- Swings one jaw of a robot gripper, which a parallel link keeps from turning, and drives the opposite jaw's crank in step.
- Datum: the motor shaft's axis, x away from the partner crank, y toward the jaw tips.
- Shaft: 8 mm, 7 mm across its flat; 3.5 N m rated, 7 N m peak.
- The jaw's 5 mm pivot is 40 mm from the axis. The crank swings from 80° to 25° above x.
- Partner crank's axis at x = −32; its teeth are module 2, 16 on the full circle, 20°. It takes half the torque.
- A fixed 4 mm pin at (25.3, −0.3) must stop the crank when open.
- Palm and jaw leave 5 mm between them. The jaw's link moves in the same gap: 10 mm wide with round ends, 40 mm between pivots, the fixed one at (−10, 26).
- 2 needed each year.

Lever and gear in one piece need no joint between them. The crank is milled from 7075-T6, with teeth, bore and pivot hole in the same set-up, then turned over and faced to 4.76 mm, which leaves 0.24 mm of play in the gap.

It swings only 55°, so six teeth are enough; they cover 135° and leave over a tooth and a half spare at each end of travel. Half the motor's torque crosses them: 1.75 N m at 16 mm is 109 N, or about 39 MPa at the root, and twice that at peak.

The rest is a tapered lever, from 13.5 mm radius at the hub to 5 mm at the pivot. With the jaws shut it clears the jaw's link by 0.6 mm. Its straight flank meets the stop pin with the crank open. The bore is a D of 7.96 mm, a press fit on the shaft. In its two corners a 2 mm cutter alone would leave 0.08 mm of metal, more than the fit allows, so a 1 mm hole is drilled at each corner before the bore is milled. Pressing it on takes up to 3 kN, far more than the gearbox can bear, so the shaft's rear end, bare at the gearbox's back, must be propped. The pivot hole is reamed to 5.03 mm.

The model, in build123d:

```python
"""Driven crank, drawn with its lever along x. In the gripper the lever stands 25° to 80° above the brief's x."""

import functools
import math
from collections import namedtuple
from build123d import *

DOWN = (0, 0, -1)
STANDING = (Align.CENTER, Align.CENTER, Align.MIN)
LINK_T = 4.76
THREAD_PITCH = {3: 0.5, 4: 0.7, 5: 0.8, 6: 1.0, 8: 1.25}
PRESS = 0.02
CRANK_L = 40
LEVER_W = 10
PIVOT_D = 5
GRIP_MODULE = 2
GRIP_TEETH = 16
GRIP_BEARING = (8, 14, 4)
Bore = namedtuple("Bore", "at along d depth tap ream lead_in", defaults=(0, False, 0))


def polar(r, degrees):
    return Vector(r * math.cos(math.radians(degrees)), r * math.sin(math.radians(degrees)))


def reamed(points, along, d, depth):
    return [Bore(tuple(p), tuple(along), d, depth, ream=True) for p in points]


def core_drill(m):
    return round(m - THREAD_PITCH[m] + 0.01, 1)


def drill(holes):
    """Cuts the listed holes, with their drill points, from the part that is being built."""
    cutters = []
    for h in holes:
        r = (core_drill(h.d) if h.tap else h.d) / 2
        mouth = [(h.d / 2, 0), (h.d / 2, h.tap), (r, h.tap)] if h.tap else [(r + h.lead_in, 0), (r, h.lead_in)] if h.lead_in else [(r, 0)]
        half = Wire.make_polygon([(x, 0, z) for x, z in [(0, 0), *mouth, (r, h.depth), (0, h.depth + 0.6 * r)]])
        cutters.append(Solid.revolve(Face(half), 360, Axis.Z).moved(Plane(h.at, z_dir=h.along).location))
    add(cutters, mode=Mode.SUBTRACT)


def teardrop(root_r, tip_r, length):
    side = 90 - math.degrees(math.asin((root_r - tip_r) / length))
    tip = Vector(length, 0)
    with BuildSketch(mode=Mode.PRIVATE) as shape:
        with BuildLine():
            ThreePointArc(polar(root_r, side), (-root_r, 0), polar(root_r, -side))
            Line(polar(root_r, -side), tip + polar(tip_r, -side))
            ThreePointArc(tip + polar(tip_r, -side), (length + tip_r, 0), tip + polar(tip_r, side))
            Line(tip + polar(tip_r, side), polar(root_r, side))
        make_face()
    return shape.sketch


def toothed(teeth, strokes):
    """Repeats one tooth's lines (two points) and arcs (three) round the axis."""
    edges = []
    for k in range(teeth):
        for stroke in strokes:
            points = [Vector(p).rotate(Axis.Z, 360 * k / teeth) for p in stroke]
            edges.append(Edge.make_line(*points) if len(points) == 2 else Edge.make_three_point_arc(*points))
    return Face(Wire(edges))


def half_tooth(module, teeth, backlash, radius):
    """The angle that half an involute tooth of 20 degrees spans at that radius."""
    r, pressure = module * teeth / 2, math.radians(20)
    roll = math.acos(min(r * math.cos(pressure) / radius, 1))
    return math.degrees(math.pi / 2 / teeth - backlash / 2 / r + math.tan(pressure) - pressure - math.tan(roll) + roll)


def gear_outline(module, teeth, backlash):
    """A tooth lies on +x."""
    r, half = module * teeth / 2, functools.partial(half_tooth, module, teeth, backlash)
    base, root, top = r * math.cos(math.radians(20)), r - 1.25 * module, r + module
    radii = (max(base, root), r, top)
    strokes = [[polar(q, -half(q)) for q in radii], [polar(top, -half(top)), (top, 0), polar(top, half(top))], [polar(q, half(q)) for q in radii[::-1]]]
    if base > root:
        strokes = [[polar(root, -half(root)), polar(base, -half(base))], *strokes, [polar(base, half(base)), polar(root, half(root))]]
    return toothed(teeth, [*strokes, [polar(root, half(root)), polar(root, 180 / teeth), polar(root, 360 / teeth - half(root))]])


CRANK_HUB_R = GRIP_MODULE * (GRIP_TEETH / 2 - 1.25)
LINK_HOLES = reamed([(0, 0, LINK_T), (CRANK_L, 0, LINK_T)], DOWN, PIVOT_D + 0.03, LINK_T + 2)
GRIP_SHAFT_FLAT = 3
CORNER_D = 1  # drilled first: takes in what a 2 mm cutter leaves in the D bore's corners
CORNER_Y = math.sqrt((GRIP_BEARING[0] / 2 - PRESS) ** 2 - GRIP_SHAFT_FLAT ** 2)
CORNER_HOLES = [Bore((GRIP_SHAFT_FLAT, y, LINK_T), DOWN, CORNER_D, LINK_T + 2) for y in (-CORNER_Y, CORNER_Y)]


def crank_outline(tooth_turn):
    """A lever along x on a gear sector."""
    with BuildSketch(mode=Mode.PRIVATE) as shape:
        add(gear_outline(GRIP_MODULE, GRIP_TEETH, 0.3).rotate(Axis.Z, tooth_turn))
        first, last = (tooth_turn + 360 / GRIP_TEETH * k for k in (2.5, 8.5))
        Polygon((0, 0), *[tuple(polar(CRANK_L, a))[:2] for a in (first, (first + last) / 2, last)], align=None, mode=Mode.INTERSECT)
        add(teardrop(CRANK_HUB_R, LEVER_W / 2, CRANK_L))
    return shape.sketch


JOURNAL_L = 14


def flatted_shaft(d, flat, length, flat_from, inside=JOURNAL_L):
    with BuildPart() as shaft:
        with Locations((0, 0, -inside)):
            Cylinder(d / 2, inside + length, align=STANDING)
        with Locations((flat, 0, flat_from)):
            Box(d, d, length, align=(Align.MIN, Align.CENTER, Align.MIN), mode=Mode.SUBTRACT)
    return shaft.part


with BuildPart() as crank:
    extrude(crank_outline(0), LINK_T)
    add(flatted_shaft(GRIP_BEARING[0] - 2 * PRESS, GRIP_SHAFT_FLAT, 2 * LINK_T, -1), mode=Mode.SUBTRACT)
    drill(LINK_HOLES[1:] + CORNER_HOLES)

result = crank.part
```
